- A removable tray in a plate washer. The wash tips are primed into it and suck it empty again.
- It hangs in a pocket of the deck: 39.8 × 123.8 mm at the top, corner radius 6.4, sides closing in by 4°, 12 mm deep. The deck round the pocket is flat, but for a drain 32 mm wide in the middle of its right side.
- Datum: middle of the pocket, z = 0 on that flat.
- Eight pairs of tips come down near x = 0, from y −35.5 to 27.5. A later head will have twelve, from y −53.5 to 45.5.
- The tips can go down to z −10. They rest on what they meet with less than 1 N and can yield 2.5 mm upward. Their ends are cut square.
- A carrier passes over at z +4.
- One priming shot is up to 30 ml of salt buffer.
- Staff lift it out to rinse it. 1,500 are needed a year.

The tray sees salt buffer and daily rinsing, so it is moulded in polypropylene, with floor and rim 1.5 mm thick and sides of 1.6 mm.

The body is 39 × 123 mm under the rim and leans by the pocket's 4°, which leaves 0.4 mm all round and lets it draw from the tool. A rim of 44 × 128 mm carries it on the deck. It stands only 1.5 mm high, so the carrier clears it by 2.5 mm.

The inner floor lies at z −9.5. The tips can reach it before their lowest point at −10; the last 0.5 mm is taken up by their yielding. To suck, they must stand about 0.3 mm above it, as their square ends would close on the flat floor. So about 1 ml stays in the tray until it is rinsed: as drawn, the tips do not suck it empty. The floor must change. From both long sides it must fall by 1.5 mm to a line at x = 0, z −9.5, and its underside with it. Tips 0.3 mm above that line then leave about 0.1 ml, a wedge 0.3 mm deep, 7 mm wide and 118 mm long, besides clinging drops. The tray loses some 3 ml of its room by this, which one shot can spare. Outside, the floor stays 1 mm above the pocket's, so the rim alone bears. The opening of 36 × 120 mm takes the twelve-tip row too. Filled to the brim it holds about 45 ml. The tool parts under the rim.

The model, in CadQuery:

```python
"""Priming trough."""

import cadquery as cq

DOWN = (0, 0, -1)
RIGHT = (1, 0, 0)
TROUGH_W = 44
TROUGH_L = 128
TROUGH_DEPTH = 12
TROUGH_RIM = 4
TROUGH_WALL = 1.5
TROUGH_DRAFT = 4


def rounded(width, length, radius):
    return cq.Sketch().rect(width, length).vertices().fillet(radius)


def tub(width, length, top, depth, radius, slope, floor_r):
    """A block that narrows downward: the tray's body or its hollow."""
    return (
        cq.Workplane(cq.Plane(origin=(0, 0, top), xDir=RIGHT, normal=DOWN))
        .placeSketch(rounded(width, length, radius))
        .extrude(depth, taper=slope)
        .faces("<Z")
        .edges()
        .fillet(floor_r)
    )


def trough_body(grow, top, depth):
    """The outside of the trough under its rim, grown all round."""
    w, l = TROUGH_W / 2 - TROUGH_RIM + TROUGH_WALL + grow, TROUGH_L / 2 - TROUGH_RIM + TROUGH_WALL + grow
    return tub(2 * w, 2 * l, top, depth, 6 + grow, TROUGH_DRAFT, 3 + grow)


trough = (
    cq.Workplane("XY")
    .placeSketch(rounded(TROUGH_W, TROUGH_L, 4))
    .extrude(TROUGH_WALL, taper=2)
    .union(trough_body(0, 0, TROUGH_DEPTH - 1))
    .cut(trough_body(-TROUGH_WALL, TROUGH_WALL, TROUGH_DEPTH - 1))
)

result = trough
```
